Please design the fixed axle for an idler gear, which reverses the drive to the upper plate of a lapping machine. The gear is 30 mm wide and turns on two 6004 bearings, 20 x 42 x 12 mm, with a 6 mm spacer between their inner rings. The rings must slide on by hand and then be clamped endwise; their faces reach 27 mm across.

The axle stands in a 16 mm hole in a plate 20 mm thick. Measured from the plate's top face, the gear runs from 15 to 45 mm up. Under the plate, 35 mm are free above a reducer.

The upper plate takes 100 N·m through a wheel of 135 mm pitch radius. That is 740 N, or 790 N along the tooth. The gear has two meshes, so allow 1.6 kN sideways, 30 mm above the plate. Grease, no slurry. Yearly need: 60.

A sideways force of 1.6 kN, 30 mm above the plate, tips the stud with 48 N·m. A 40 mm collar therefore sits on the plate, drawn down by an M16 nut from below. Even if the collar gave no support, the 15.4 mm neck under it would see 134 MPa, which C45 bears. The threaded tail stands 23 mm below the plate, within the 35 mm free.

The stud is turned, and its seats are ground. The bearing seat is 19.99 mm, so the inner rings slide on. A 26 mm land at 15 mm height touches only the inner ring. The seat ends at 44.5 mm, half a millimetre short of the upper ring's face, so that a washer and a screw in the M8 thread clamp the rings and not the stud's end.

Two flats, 36 mm across the collar, hold the stud while the nut is tightened.

The model, in build123d:

```python
"""Idler stud. z = 0 is the top of the gear plate."""

from math import copysign, dist
from build123d import *

SLIP = 0.02
FREE_FIT = 0.01
EDGE = 0.5
UNDERCUT_W, UNDERCUT_DEPTH = 2.5, 0.3  # DIN 509, at ground shoulders
G14, G38 = 13.2, 16.7  # pipe threads G1/4 and G3/8
PITCH = {3: 0.5, 4: 0.7, 5: 0.8, 6: 1, 8: 1.25, 10: 1.5, 12: 1.75, 16: 2, 20: 2.5, 24: 2, 25: 1.5, 40: 1.5, 45: 1.5, 55: 2, 68: 1.5, 110: 2, 120: 2, G14: 1.337, G38: 1.337}
FLATS = {24: 21, 25: 22, 32: 27, 40: 36, 50: 46}
FLATS_W = 16
IDLER_BEARING = (20, 42, 12)  # 6004
CUT = Mode.SUBTRACT
GEAR_W = 30
GEAR_PLATE_Z = 270
GEAR_PLATE_T = 20
GEAR_PLATE_TOP_Z = GEAR_PLATE_Z + GEAR_PLATE_T
UPPER_TRAIN_Z = 305
IDLER_LAND = 26
STUD_THREAD = 18
IDLER_STUD = 16
IDLER_TAIL = 23
IDLER_COLLAR = 40


def outline(points, plane=Plane.XY):
    """A polygon; a third number rounds that corner."""
    with BuildSketch() as sketch:
        Polygon(*[p[:2] for p in points], align=None)
        for p in points:
            if len(p) > 2 and p[2]:
                fillet(sketch.vertices().sort_by_distance((p[0], p[1], 0))[0], p[2])
    return plane * sketch.sketch


def block(xs, ys, zs, mode=Mode.ADD):
    with Locations((sum(xs) / 2, sum(ys) / 2, sum(zs) / 2)):
        Box(abs(xs[1] - xs[0]), abs(ys[1] - ys[0]), abs(zs[1] - zs[0]), mode=mode)


def drilled(steps, face, places=((0, 0),), plane=Plane.XY):
    """Blind holes from face, in steps of (diameter, as far as), that end in the drill's point."""
    starts, (last, floor) = [face] + [z for d, z in steps], steps[-1]
    wall = [(d / 2, z) for (d, end), start in zip(steps, starts) for z in (start, end)]
    with BuildPart() as tool:
        revolve(outline([(0, face), *wall, (0, floor + copysign(0.3 * last, floor - face))], Plane.XZ), Axis.Z)
    with Locations(*[plane.location * Pos(*p) for p in places]):
        add(tool.part, mode=CUT)


def core_hole(size):
    return round(size - PITCH[size], 1)


def tapped(size, face, end, places=((0, 0),), plane=Plane.XY):
    """Blind threads from face to end, with the core hole drilled two and a half pitches further."""
    drilled([(size, end), (core_hole(size), end + copysign(2.5 * PITCH[size], end - face))], face, places, plane)


def turned(profile, edge=EDGE, mode=Mode.ADD, leads=None):
    """Revolves (radius, height) points about Z, with the square outer corners chamfered; leads gives single points a chamfer of their own."""
    ring = [Vector(p[0], p[1]) for p in profile]
    hand = sum(a.cross(b).Z for a, b in zip(ring, ring[1:] + ring[:1]))
    points = []
    for k, p in enumerate(ring):
        come, go = p - ring[k - 1], ring[(k + 1) % len(ring)] - p
        room, lead = min(come.length, go.length), (leads or {}).get(profile[k])
        size = edge * (room > 2.5 * edge) if lead is None else room if room < 1.2 * lead else lead
        if size and p.X > 0 and len(profile[k]) == 2 and abs(come.dot(go)) < 1e-6 and come.cross(go).Z * hand > 0:
            points += [tuple(p - come.normalized() * size)[:2], tuple(p + go.normalized() * size)[:2]]
        else:
            points.append(profile[k])
    revolve(outline([p for k, p in enumerate(points) if dist(p[:2], points[k - 1][:2]) > 1e-6], Plane.XZ), Axis.Z, mode=mode)


def stepped(start, outside, bore=0, zero=0, edge=EDGE):
    """A turned body that rises from start in steps of (diameter, up to), outside and in its bore; zero is the height of its origin.
    Two more numbers on a step are the chamfers at its lower and upper end."""
    def side(steps):
        lows = [start] + [step[1] for step in steps]
        return [((d / 2, z - zero), lead) for (d, top, *leads), low in zip(steps, lows) for z, lead in zip((low, top), leads or (None, None))]
    points = side(outside) + side(bore if isinstance(bore, list) else [(bore, outside[-1][1])])[::-1]
    turned([p for p, lead in points], edge, leads=dict(points))


def stud(size, shoulder):
    """Steps: a thread that starts from below, and its relief (DIN 76) under the shoulder."""
    pitch = PITCH[size]
    return [(size, shoulder - 2 * pitch, 0.75 * pitch, EDGE), (round(size - 1.5 * pitch, 1), shoulder)]


def journal(d, top, under=None):
    """Steps: a ground seat up to top; under a shoulder, it ends in an undercut."""
    return [(d, top - UNDERCUT_W, EDGE, 0), undercut(d, top)] if under else [(d, top, EDGE, EDGE)]


def undercut(d, top):
    return round(d) - 2 * UNDERCUT_DEPTH, top


def spanner_flats(d, z, width=FLATS_W):
    for side in (-1, 1):
        block((side * FLATS[d] / 2, side * d), (-d, d), (z - width / 2, z + width / 2), CUT)


seat, shoulder = IDLER_BEARING[0] - FREE_FIT, UPPER_TRAIN_Z - GEAR_PLATE_TOP_Z
top = shoulder + GEAR_W - EDGE
with BuildPart() as part:
    stepped(-GEAR_PLATE_T - IDLER_TAIL, [*stud(IDLER_STUD, 6 - GEAR_PLATE_T), *journal(IDLER_STUD - SLIP, 0, under=True), (IDLER_COLLAR, shoulder - 3), (IDLER_LAND, shoulder),
                                 undercut(seat, shoulder + UNDERCUT_W), (seat, top)])
    tapped(8, top, top - STUD_THREAD)
    spanner_flats(IDLER_COLLAR, shoulder / 2)

result = part.part
```
